This gear turns a toy drone's propeller and carries it. Heights are from the flange of the bush it runs on, which is 5 mm across. A 2 mm steel shaft, knurled at its top, comes up through the bush to 6 mm. A clip low on the shaft carries the lift, and lets shaft and gear rise 0.3 mm in flight. A nylon pinion with 9 teeth, module 0.4, 20° and a shift of +0.45 stands 14.4 mm away and spans heights 0 to 3.5.

The propeller's socket reaches from 4.5 to 12 mm: 5.28 mm round with two flats 4.08 apart at its mouth, narrowing upward by 0.6° a side, and held by a 1.7 mm thread-forming screw from above that reaches 4.1 mm below the socket's top. A cap closes the room at 4.4 mm, with an 8.4 mm hole round the propeller's stem. The nearest parts round the gear are 13.1 mm from the axis. The gear passes on 0.68 N of lift and 8.4 mN·m at about 5,600 rpm, and at most 11.5 mN·m. It runs dry, and each gram costs flight time. 400,000 a year.

Gear, shaft mount and propeller seat become one acetal moulding, which runs dry against the pinion and costs little at this number. With 7:1 it has 63 teeth and a shift of -0.45 to match the pinion. The tooth force is only 11.5 / 12.6 = 0.9 N, so mass decides the rest: teeth 2.4 mm wide on a rim just under 1 mm thick, a web of 1 mm, and six 6 mm holes with 1.3 mm between them.

A 4.8 mm hub under the web rests on the bush's flange and sets the gear 0.6 mm above it. In flight the propeller lifts it off by 0.3 mm; the teeth, then at 0.9 to 3.3 mm, stay within the pinion's 3.5. Above, a tall hub has two flats up its whole height, so torque passes through the flats and the screw only holds the lift. At its foot it is 5.2 mm across and 4 mm over the flats, and it narrows by the socket's 0.6°. The shaft presses into a 1.96 mm bore, 6 mm deep, with about 1 mm of wall at the flats. The screw's 1.3 mm pilot comes from the top, and its tip stays 1.9 mm clear of the shaft.

CAD program (CadQuery, mm):

```python
"""Main gear. The top of the bush's flange, from which the brief counts its heights, lies at z = 35.5."""

import math
import cadquery as cq

WALL = 0.9
DRAFT = 1
PILOT = 1.3
POD_FLOOR = 34
MODULE = 0.4
GEAR_TEETH = 63
SHIFT = 0.45
BACKLASH = 0.15
GEAR_Z, GEAR_W, GEAR_HUB_D, GEAR_FLATS, GEAR_TOP = 36.1, 2.4, 5.2, 4, 47.5
SHAFT_D = 2
SHAFT_Z = 24
SHAFT_LENGTH = 17.5
BUSH_FLANGE = 0.6


def level(z):
    return cq.Workplane("XY", origin=(0, 0, z))


def gear_outline(plane, teeth, shift, tip, thinned):
    """Involute spur teeth of 20 degrees, one centred on +x."""
    pitch = MODULE * teeth / 2
    base, root = pitch * math.cos(math.radians(20)), pitch - MODULE * (1.4 - shift)
    thick = MODULE * (math.pi / 2 + 2 * shift * math.tan(math.radians(20))) - thinned

    def involute(r):
        return math.sqrt(r * r / base ** 2 - 1) - math.acos(base / r)

    def spot(k, side, r):
        angle = 2 * math.pi * k / teeth + side * (thick / 2 / pitch + involute(pitch) - involute(r))
        return r * math.cos(angle), r * math.sin(angle)

    middle = (root + tip) / 2
    path = plane.moveTo(*spot(0, -1, root))
    for k in range(teeth):
        if k:
            path = path.lineTo(*spot(k, -1, root))
        path = (
            path.threePointArc(spot(k, -1, middle), spot(k, -1, tip))
            .lineTo(*spot(k, 1, tip))
            .threePointArc(spot(k, 1, middle), spot(k, 1, root))
        )
    return path.close()


def drive_outline(plane):
    """The gear's hub with its two flats, which the propeller sits on."""
    r, y = GEAR_HUB_D / 2, GEAR_FLATS / 2
    x = math.sqrt(r ** 2 - y ** 2)
    return (
        plane.moveTo(-x, -y)
        .lineTo(x, -y)
        .threePointArc((r, 0), (x, y))
        .lineTo(-x, y)
        .threePointArc((-r, 0), (-x, -y))
        .close()
    )


top, web = GEAR_Z + GEAR_W, 1
bottom = POD_FLOOR + WALL + BUSH_FLANGE
shaft_end = SHAFT_Z + SHAFT_LENGTH
shaft_r, pilot_r = (SHAFT_D - 0.04) / 2, PILOT / 2

gear = gear_outline(
    level(GEAR_Z), GEAR_TEETH, -SHIFT, MODULE * (GEAR_TEETH / 2 + 1 - SHIFT), 2 * BACKLASH / 3
).extrude(GEAR_W)
recess = level(GEAR_Z).circle(21.8 / 2).extrude(GEAR_W - web, taper=DRAFT)
boss = level(top).workplane(invert=True).circle(4.8 / 2).extrude(top - bottom, taper=DRAFT)
drive = drive_outline(level(top)).extrude(GEAR_TOP - top, taper=0.6)
windows = level(GEAR_Z).polarArray(7.3, 0, 360, 6).circle(6 / 2).extrude(GEAR_W)

# The shaft's hole from below and the screw's pilot hole from above, each with a lead-in
bore = (
    cq.Workplane("XZ")
    .polyline([
        (0, bottom),
        (shaft_r + 0.3, bottom),
        (shaft_r, bottom + 0.3),
        (shaft_r, shaft_end),
        (pilot_r, shaft_end),
        (pilot_r, GEAR_TOP - 0.2),
        (pilot_r + 0.2, GEAR_TOP),
        (0, GEAR_TOP),
    ])
    .close()
    .revolve(360, (0, 0, 0), (0, 1, 0))
)

result = gear.cut(recess).union(boss).union(drive).cut(windows).cut(bore)
```
